A fan-cooled power supply slides into a bay, and this part closes its top, sides and rear. Air enters at the rear. Datum: centre line, front plate (y, back) and underside (z, up), in mm.

- Outside limits: 106 wide, z 40, y 248.
- Base walls inside it: outer faces at x ±52.1, 16 high, ending at y 246.8. Their M3 threads are at z 11: y 167 and 241 on both sides, and y 47 on the right.
- Bracket flanges 0.8 thick lie flush with the top back to y 40.6 (y 36 beyond x 43). M3 screws come down through them at x -40, -8.5 and 38, y 35.5. A bracket wall fills the left side to y 51, and its top bend reaches in to x -49.6. Another fills the right side to y 40.6.
- A card edge 83 wide leaves the rear at z 4 to 5.6, into a socket.
- At least 40% of the 106 x 40 rear must be open.
- Two stacked labels, 0.15 thick each, the larger 96.4 x 74.4, must not stand proud.
- 20,000 a year.

Three closed sides and an open rear suit a single folding of 0.8 mm galvanised steel, made in a progressive die. The skirts drop outside the base walls and have countersunk holes for five screws. At the front a lip steps down 0.8 mm under the bracket flanges and carries three drawn M3 collars.

The rear flange ends at z 8.5, above the card edge, and its foot turns inward to stiffen it. Wings at its sides back it against the skirts' ends. Sixteen slots, 4.1 mm wide, run over the top bend and down to z 11.8. They open about 1,820 mm² of 4,240, or 43%, and leave 2 mm ribs. Stopping them below the bend would lose open height.

A recess 0.3 mm deep takes both labels flush. Ten small slots near the front and two long ones further back complete the top.

CAD program (CadQuery, mm):

```python
"""Cover."""

import math
import cadquery as cq

WIDTH, HEIGHT, LENGTH = 106, 40, 247.9
HALF, MID = WIDTH / 2, HEIGHT / 2
SHEET = 0.8
CASE_R = 0.8
RELIEF = 1
FLANGE_END, CORNER_END, WALL_END = 40.6, 36, 51  # how far the brackets reach back: middle, right corner, left wall
SEAM = 0.3
CASE_END = LENGTH - SHEET - SEAM  # where the side walls end
LIP_X, LIP_START, LIP_ROOT, JOGGLE = (-49.3, 42.3), 31.9, 43.3, 30  # the lip steps under the brackets
LIP_SCREWS = [(x, 35.5) for x in (-40, -8.5, 38)]
SIDE_SCREW_Y = (47, 167, 241)
SIDE_SCREW_Z = 11
M3_CLEAR, COLLAR = 3.4, 1  # tapped M3 collars
SINK_D, SINK_ANGLE = 5.2, 120  # thin countersunk heads, whose cones end within the outer sheet
VENTS, VENT_PITCH, VENT_W, VENT_START = 16, 6.1, 4.1, 242.8
VENT_FOOT, REAR_FOOT, REAR_HALF, REAR_LIP, WING_Z = 11.8, 8.5, 49.2, 5.3, (11, 37)
SLOT_SIZE, SLOT_PAIRS, SLOT_PITCH, SLOT_Y = (5.6, 2.3), 5, (20.3, 9), 56.5
WINDOW, WINDOW_PITCH, TRANSFORMER_AT = (25, 3.8), 30, (-12.5, 146)  # the two long slots lie over the transformer
LABEL = (97, 75)
LABEL_Y = 203
RECESS = 0.3
BEND_R = CASE_R + SHEET  # outside of the bends


def outline(*corners):
    """A polygon; a corner's third number is its radius."""
    points = [corner[:2] for corner in corners]
    shape = cq.Sketch().polygon(points + points[:1])
    for x, y, radius in (corner for corner in corners if len(corner) == 3):
        shape = shape.vertices(cq.selectors.NearestToPointSelector((x, y, 0))).fillet(radius).reset()
    return shape


def rounded(width, height, radius):
    """A rectangle with round corners."""
    return cq.Sketch().rect(width, height).vertices().fillet(radius).reset()


# the U of the cover
under, wall = HEIGHT - SHEET, HALF - SHEET
section = outline((-HALF, SHEET), (-HALF, HEIGHT, BEND_R), (HALF, HEIGHT, BEND_R), (HALF, SHEET),
                  (wall, SHEET), (wall, under, CASE_R), (-wall, under, CASE_R), (-wall, SHEET))
cover = cq.Workplane("XZ", origin=(0, CASE_END, 0)).placeSketch(section).extrude(CASE_END - LIP_START)

# room for the brackets
front = outline((-WIDTH, 0), (WIDTH, 0), (WIDTH, FLANGE_END + SEAM), (HALF - 2, FLANGE_END + SEAM),
                (HALF - 2, CORNER_END + SEAM, 0.5), (LIP_X[1] + RELIEF, CORNER_END + SEAM, 0.5),
                (LIP_X[1] + RELIEF, LIP_ROOT), (LIP_X[0], LIP_ROOT),
                (LIP_X[0], WALL_END + SEAM), (-WIDTH, WALL_END + SEAM))
cover = cover.cut(cq.Workplane("XY").placeSketch(front).extrude(HEIGHT))

# the stepped lip at its front
knee = FLANGE_END + SHEET / 2
rise = knee + SHEET / math.tan(math.radians(JOGGLE))
miter = SHEET / 2 * math.tan(math.radians(JOGGLE / 2))
lip = outline((LIP_START, under), (knee - miter, under, CASE_R), (rise - miter, HEIGHT, BEND_R), (LIP_ROOT, HEIGHT),
              (LIP_ROOT, under), (rise + miter, under, CASE_R), (knee + miter, under - SHEET, BEND_R),
              (LIP_START, under - SHEET))
cover = cover.union(cq.Workplane("YZ", origin=(LIP_X[0], 0, 0)).placeSketch(lip).extrude(LIP_X[1] - LIP_X[0]))

# the rear flange
root, rear = LENGTH - 2.4, LENGTH - SHEET
cover = cover.cut(
    cq.Workplane("XY", origin=(0, root, MID))
    .box(2 * (REAR_HALF + RELIEF), LENGTH - root, HEIGHT - MID, centered=(True, False, False))
)
flange = outline((root, HEIGHT), (LENGTH, HEIGHT, BEND_R), (LENGTH, REAR_FOOT, BEND_R), (LENGTH - REAR_LIP, REAR_FOOT),
                 (LENGTH - REAR_LIP, REAR_FOOT + SHEET), (rear, REAR_FOOT + SHEET, CASE_R), (rear, under, CASE_R),
                 (root, under))
cover = cover.union(cq.Workplane("YZ").placeSketch(flange).extrude(REAR_HALF, both=True))

# wings back the rear flange against the walls' ends
cover = cover.union(
    cq.Workplane("XZ", origin=(0, LENGTH, sum(WING_Z) / 2))
    .placeSketch(rounded(WIDTH, WING_Z[1] - WING_Z[0], 1))
    .extrude(SHEET)
)

slots = (
    cq.Workplane("XY", origin=(0, SLOT_Y, HEIGHT))
    .rarray(*SLOT_PITCH, SLOT_PAIRS, 2)
    .rect(*SLOT_SIZE)
    .extrude(-SHEET - CASE_R)
)
windows = (
    cq.Workplane("XY", origin=(*TRANSFORMER_AT, HEIGHT))
    .rarray(1, WINDOW_PITCH, 1, 2)
    .rect(*WINDOW)
    .extrude(-SHEET - CASE_R)
)
vents = (
    cq.Workplane("XY", origin=(0, VENT_START + 10, HEIGHT))
    .rarray(VENT_PITCH, 1, VENTS, 1)
    .slot2D(20, VENT_W, 90)
    .extrude(-SHEET - CASE_R)
)
# the vents run on down the rear flange
rear_vents = (
    cq.Workplane("XZ", origin=(0, LENGTH, VENT_FOOT + MID))
    .rarray(VENT_PITCH, 1, VENTS, 1)
    .slot2D(HEIGHT, VENT_W, 90)
    .extrude(SHEET + CASE_R)
)
cover = cover.cut(slots).cut(windows).cut(vents).cut(rear_vents)

# recess for the label
recess = (
    cq.Workplane("XY", origin=(0, LABEL_Y, HEIGHT))
    .placeSketch(rounded(LABEL[0] + 2 * RECESS, LABEL[1] + 2 * RECESS, 1 + RECESS))
    .extrude(-RECESS, taper=45)
)
cover = cover.union(recess.translate((0, 0, -SHEET))).cut(recess)

# drawn collars, tapped M3, on the far side of the sheet
seats = cq.Workplane("XY", origin=(0, 0, under)).pushPoints(LIP_SCREWS)
cover = cover.union(seats.circle((3 + SHEET) / 2).extrude(-SHEET - COLLAR))
bores = cq.Workplane("XY", origin=(0, 0, under)).pushPoints(LIP_SCREWS).circle(3 / 2).extrude(-SHEET - COLLAR)
cover = cover.cut(bores)

# countersinks in the walls; the left wall starts behind the first screw
cover = (
    cover.copyWorkplane(cq.Workplane("YZ", origin=(HALF, 0, 0)))
    .pushPoints([(y, SIDE_SCREW_Z) for y in SIDE_SCREW_Y])
    .cskHole(M3_CLEAR, SINK_D, SINK_ANGLE, SHEET)
)
cover = (
    cover.copyWorkplane(cq.Workplane("ZY", origin=(-HALF, 0, 0)))
    .pushPoints([(SIDE_SCREW_Z, y) for y in SIDE_SCREW_Y[1:]])
    .cskHole(M3_CLEAR, SINK_D, SINK_ANGLE, SHEET)
)

result = cover
```
